The face of a small wooden pig needs a snout that can be read from across a bedroom.

- It is glued on the flat floor of an oval seat in the head, 13.2 by 10.2 mm.
- The head is pale beech and curved, so the seat is 1.8 mm deep in the middle but only 0.5 mm at the ends of the long axis.
- The front must stand at least 1 mm proud in the middle, and no more than 3 mm anywhere.
- It shows two nostrils, friendly rather than plain.
- Fingers touch it, so no sharp rim and no thin wood that chips.
- 300 a year.

An oval of 13 by 10 mm leaves 0.1 mm a side for glue. At 3 mm thick it stands 1.2 mm proud in the middle and 2.5 mm at the ends, inside both limits. Mahogany sets it off from the beech.

The nostrils are two hearts, 3.4 mm wide and about 2.5 mm tall. They are cut 1.5 mm deep, so half the thickness remains behind them. Their centres are 4.9 mm apart, which leaves 1.5 mm of wood between them, and about as much toward the rim below its chamfer. Each heart's point is rounded to 0.55 mm, so a 1 mm cutter can reach into it.

A 0.4 mm chamfer breaks the front rim. Nostrils, outline and chamfer are all open to the front, so the snout is routed in one set-up from a thin board.

The part in CadQuery (millimetres):

```python
"""Snout."""

from math import asin, cos, hypot, sin, sqrt
import cadquery as cq

LEAD_IN = 0.4
SNOUT_W = 13
SNOUT_H = 10
SNOUT_T = 3
NOSTRIL_X, NOSTRIL_Y, NOSTRIL_DEPTH = 2.45, 1.2, 1.5
LOBE_X, LOBE_Y, LOBE_R, POINT_Y, POINT_R = 0.8, 0.3, 0.9, -0.7, 0.55  # each nostril is a heart


def nostril():
    apart = hypot(LOBE_X, LOBE_Y - POINT_Y)
    lean = asin((LOBE_Y - POINT_Y) / apart) - asin((LOBE_R - POINT_R) / apart)
    cleft = (0, LOBE_Y + sqrt(LOBE_R**2 - LOBE_X**2))
    point_x, point_y = POINT_R * sin(lean), POINT_Y - POINT_R * cos(lean)
    flank_x, flank_y = LOBE_X + LOBE_R * sin(lean), LOBE_Y - LOBE_R * cos(lean)
    return (
        cq.Workplane("XY", origin=(0, 0, SNOUT_T))
        .moveTo(-point_x, point_y)
        .threePointArc((0, POINT_Y - POINT_R), (point_x, point_y))
        .lineTo(flank_x, flank_y)
        .threePointArc((LOBE_X + LOBE_R, LOBE_Y), cleft)
        .threePointArc((-LOBE_X - LOBE_R, LOBE_Y), (-flank_x, flank_y))
        .close()
        .extrude(-NOSTRIL_DEPTH)
    )


snout = (
    cq.Workplane("XY")
    .ellipse(SNOUT_W / 2, SNOUT_H / 2)
    .extrude(SNOUT_T)
    .faces(">Z")
    .edges()
    .chamfer(LEAD_IN)
)
for x in (NOSTRIL_X, -NOSTRIL_X):
    snout = snout.cut(nostril().translate((x, NOSTRIL_Y, 0)))

result = snout
```
